Each flank of a baggage vehicle has a raised panel between a flat divider and a wheel flare. This is the one that runs rearward on the left and forward on the right; one shape must serve both. 120 a year.

Measure x from the divider's end of the field towards the wheel, v up from mid-height, and depth out from the wall behind.

- The wall is flat ASA sheet, which grows by about 2 mm over this length in the sun. Its lower edge is at v = -98.5.
- Outside face 30 proud of the wall.
- Divider: ends 1 mm before x = 0 and stands only 7 proud, so the panel's end is in view.
- Flare: its edge slants from x = 621 at v = -106 to x = 661 at v = 100.
- Free height: v -106 to 103.
- Knocks from trolleys; sun and rain.

Trolleys will hit this face, so it is metal: 2 mm 5052 aluminium, laser cut, bent and powder coated. At 120 a year a press tool would not pay.

The panel is a shallow box. Top, bottom and the divider's end have flanges bent back to 26 mm depth. That puts the face 30 mm off the wall with 4 mm left under the flanges for an elastic joint, which takes up the wall's greater growth. The wall ends 1 mm above the panel's underside, so only half the bottom flange's thickness stands over it: the joint must be laid 12 mm wide, inward from the flange's outside, and up its inner face. The flanges stiffen the sheet, and the one at the divider closes the end that is in view.

The height is 199 mm, which leaves at least 3.5 mm above and below. The far edge follows the flare's slant: 616 mm from the divider's end at the bottom and 652 at the top, about 6 mm short of the flare at the bottom and 9 at the top. It has no flange.

Turned half round about the vehicle's upright axis, the same piece fits the other flank.

CAD program (build123d, mm):

```python
"""Side panel B. The finished piece lies face down: its outside is on z = 0, the wall is toward +z, v runs along y, and the wheel is toward -x."""

import math
from build123d import *

BELT_Z = 772
STRIP_Z = 565
BED = 4
PANEL_T, PANEL_DEPTH, PANEL_LEAN, PANEL_H = 2, 30, 40, BELT_Z - STRIP_Z - 8
PANEL_L = 616
EZ = Vector(0, 0, 1)


def legs(points, k):
    """Unit vectors into and out of corner k, and the angle by which the line turns left there."""
    a, b, c = (Vector(*points[(k + i) % len(points)][:2]) for i in (-1, 0, 1))
    into, out = (b - a).normalized(), (c - b).normalized()
    return into, out, math.atan2(into.cross(out).Z, into.dot(out))


def outline(points):
    """The face within corners (u, v) or (u, v, radius)."""
    corners = []
    for k, p in enumerate(points):
        into, out, turn = legs(points, k)
        at, r = Vector(*p[:2]), p[2] if len(p) > 2 else 0
        run = r * math.tan(abs(turn) / 2)
        middle = at + (out - into).normalized() * (r / math.cos(turn / 2) - r) if run else None
        corners.append((at - into * run, middle, at + out * run))
    edges = []
    for (start, middle, end), after in zip(corners, corners[1:] + corners[:1]):
        if middle:
            edges.append(Edge.make_three_point_arc(start, middle, end))
        if (after[0] - end).length > 1e-6:
            edges.append(Edge.make_line(end, after[0]))
    return Face(Wire(edges))


def inset(points, d, closed=True):
    """The corners of a line that runs d to the left of this one."""
    moved = []
    for k, p in enumerate(points):
        into, out, turn = legs(points, k)
        if not closed and k in (0, len(points) - 1):
            into, out, turn = (out, out, 0) if k == 0 else (into, into, 0)
        at = Vector(*p[:2]) + EZ.cross(into + out).normalized() * (d / math.cos(turn / 2))
        moved.append((at.X, at.Y, max(p[2] - d * math.copysign(1, turn), 0) if len(p) > 2 and p[2] else 0))
    return moved


def folded(path, t, r):
    """The section of a sheet that lies to the left of path, bent at inside radius r or at the corner's own."""
    bent = [(*p[:2], (p[2] if len(p) > 2 and p[2] else r) + t * (legs(path, k)[2] > 0)) if 0 < k < len(path) - 1 else p for k, p in enumerate(path)]
    return bent + inset(bent, t, closed=False)[::-1]


def slab(points, low, high, plane=Plane.XY, mode=Mode.ADD):
    extrude(plane.offset(low) * outline(points), high - low, dir=plane.z_dir, mode=mode)


def flange(a, b, height, t, r):
    """Bends a flange up from the edge a to b of a plate that lies on z = 0, to the left of that edge."""
    way = Vector(*b) - Vector(*a)
    slab(folded([(-1, 0), (r + t, 0), (r + t, height)], t, r), -way.length, 0, Plane((*a, 0), x_dir=way.cross(EZ), z_dir=-way))


def side_panel():
    """The silver panel between a flare and the divider, face down; x from the divider."""
    h, bend = PANEL_H, 2 * PANEL_T
    with BuildPart() as panel:
        corners = [(bend, -h / 2 + bend), (PANEL_L, -h / 2 + bend), (PANEL_L + PANEL_LEAN - 4, h / 2 - bend), (bend, h / 2 - bend)]
        slab(corners, 0, PANEL_T)
        for k in (0, 2, 3):
            flange(corners[k], corners[(k + 1) % 4], PANEL_DEPTH - BED, PANEL_T, PANEL_T)
    return panel.part


piece = side_panel()

with BuildPart() as other:
    add(piece)
    mirror(about=Plane.YZ, mode=Mode.REPLACE)

result = other.part
```
